- Turns with a switch's hand shaft. It drives the switch, pushes out a safety bolt, and can be blocked while the cover is open.
- Datum: the shaft's axis, seen from above; angles run anticlockwise from the switch link's pin.
- Shaft: 15.92 mm in diameter with two flats 10.5 mm apart, parallel to the 28.3 degree line. From the flats' shoulder to a clip groove there is 4.1 mm.
- Switch link: 4 mm pin at 40 mm radius, 0 degrees.
- Safety bolt: 4 mm pin at 42 mm, 139.4 degrees.
- End stops: two edges 53.6 mm apart, 30 mm from the axis, placed evenly about the swing. They must limit the turn to 66.4 degrees.
- Latch finger, ahead of the bolt's pin: its nearest corner is 49.6 mm from the axis with the cover shut, and must be passed. With the cover open it is at 43.7 mm, and must block.
- Torque: 19.5 Nm against stop or finger.
- 1,000 a year.

All the functions lie in one plane, so a flat laser-cut plate does them without a bend or a weld. It is 4 mm thick, which leaves 0.1 mm of play on the shaft. Hot-rolled plate may be about 0.2 mm over its size, though, and then the clip can't enter its groove: use only plate that measures 4.05 mm or less.

- **Arm:** 12 mm wide. With the stops where they are, that width gives the 66.4 degrees of turn. The arm takes the stop's force itself, so the link's pin doesn't.
- **Tooth:** also 12 mm wide, at 139.4 degrees. It carries the bolt's pin, and its corners reach 48.8 mm from the axis. That passes inside the finger at 49.6 mm, but overlaps it by about 5 mm once it swings in to 43.7.
- **Centre:** a 30 mm disc round a hole with two flats, 0.1 mm wider across them than the shaft.

The worst bending is in the blocked tooth, where it leaves the disc: 19.5 / 43.7 x 30 = 13.4 Nm on 96 mm³, or 140 MPa. S355 carries that easily; its strength is more useful at the shaft's flats, where the torque presses on narrow edges.

CAD program (CadQuery, mm):

```python
"""Crank. One arm drives the toggle and meets the stop; the tooth drives the duct bolt, and is barred by the latch while the cover is open.

X runs along the shaft's flats, so the switch link's pin lies at -28.3 degrees."""

from math import acos, atan2, cos, degrees, radians, sin
import cadquery as cq

SKIN = 1.5
FLOOR = 38
BAR_Y = 64
THROW = 26
WIPE = 7.5
ARM_PIVOT = cq.Vector(14, 14)
ARM_NOSE = cq.Vector(49, 4)
LUG_PIVOT = cq.Vector(24, 5)
PAD_T = 2
STRAP_T = 3


def turned(v, angle):
    c, s = cos(radians(angle)), sin(radians(angle))
    return cq.Vector(v.x * c - v.y * s, v.x * s + v.y * c)


NOSE_ON = turned(ARM_PIVOT, -THROW) + turned(ARM_NOSE - ARM_PIVOT, WIPE - THROW)
BAR_H = STRAP_T + 2 * PAD_T - NOSE_ON.y
BAR = cq.Vector(FLOOR + BAR_H, BAR_Y)
PIN_HOLE = 4.2
UPPER_L = 22
LOWER_L = 26
PAST_CENTRE = 2
LEVER_BACK = 32
LEVER_SWING = 22
LEVER_EAR = cq.Vector(56, -17)
CRANK_R, CRANK_T, CRANK_W, LINK_L = 40, 4, 12, 68
BOLT_R = 42
BOLT_PAST = 4
BOLT_SLOT = cq.Vector(SKIN / 2, -26)
HUB = cq.Vector(101.5, -37.5)
SHAFT_D = 16
SHAFT_FLATS = 10.5


def ray(start, length, angle):
    return start + turned(cq.Vector(length, 0), angle)


def heading(a, b):
    return degrees(atan2(b.y - a.y, b.x - a.x)) % 360


def elbow(a, first, b, second):
    """The angle at a between the line to b and the first of two links that join a and b."""
    span = (b - a).Length
    return degrees(acos((first**2 + span**2 - second**2) / (2 * first * span)))


WRIST = BAR + turned(LUG_PIVOT, -90)
ANCHOR = BAR + turned(LUG_PIVOT, -90 - THROW) + cq.Vector(UPPER_L + LOWER_L, 0)
KNEE_OFF, KNEE_ON = heading(ANCHOR, WRIST) + elbow(ANCHOR, UPPER_L, WRIST, LOWER_L), 180 - PAST_CENTRE
FULCRUM = ray(ANCHOR, LEVER_BACK, (KNEE_OFF + KNEE_ON) / 2)
LEVER_OFF = heading(FULCRUM, ANCHOR) - LEVER_SWING
EAR, EAR_ON = [FULCRUM + turned(LEVER_EAR, LEVER_OFF + turn) for turn in (0, 2 * LEVER_SWING)]
CRANK_OFF, CRANK_ON = [heading(HUB, ear) - elbow(HUB, CRANK_R, ear, LINK_L) for ear in (EAR, EAR_ON)]
HANDLE_ON = CRANK_ON - CRANK_OFF
TOOTH_ANGLE = heading(HUB, BOLT_SLOT) + BOLT_PAST - HANDLE_ON
CRANK_PIN, BOLT_PIN = ray(HUB, CRANK_R, CRANK_OFF), ray(HUB, BOLT_R, TOOTH_ANGLE)


def double_d(d, flats, height):
    return (
        cq.Workplane("XY")
        .circle(d / 2)
        .extrude(height)
        .intersect(cq.Workplane("XY").rect(2 * d, flats).extrude(height))
    )


arm = (
    cq.Workplane("XY")
    .transformed(rotate=(0, 0, CRANK_OFF))
    .center(CRANK_R / 2, 0)
    .slot2D(CRANK_R + CRANK_W, CRANK_W)
    .extrude(CRANK_T)
)
tooth = (
    cq.Workplane("XY")
    .transformed(rotate=(0, 0, TOOTH_ANGLE))
    .center((BOLT_R + 6.5) / 2, 0)
    .rect(BOLT_R + 6.5, CRANK_W)
    .extrude(CRANK_T)
    .edges("|Z")
    .fillet(0.5)
)
pin_holes = (
    cq.Workplane("XY")
    .pushPoints([(CRANK_PIN - HUB).toTuple(), (BOLT_PIN - HUB).toTuple()])
    .circle(PIN_HOLE / 2)
    .extrude(CRANK_T)
)

crank = (
    cq.Workplane("XY")
    .circle(15)
    .extrude(CRANK_T)
    .union(arm)
    .union(tooth)
    .cut(double_d(SHAFT_D + 0.1, SHAFT_FLATS + 0.1, CRANK_T))
    .cut(pin_holes)
)

result = crank
```
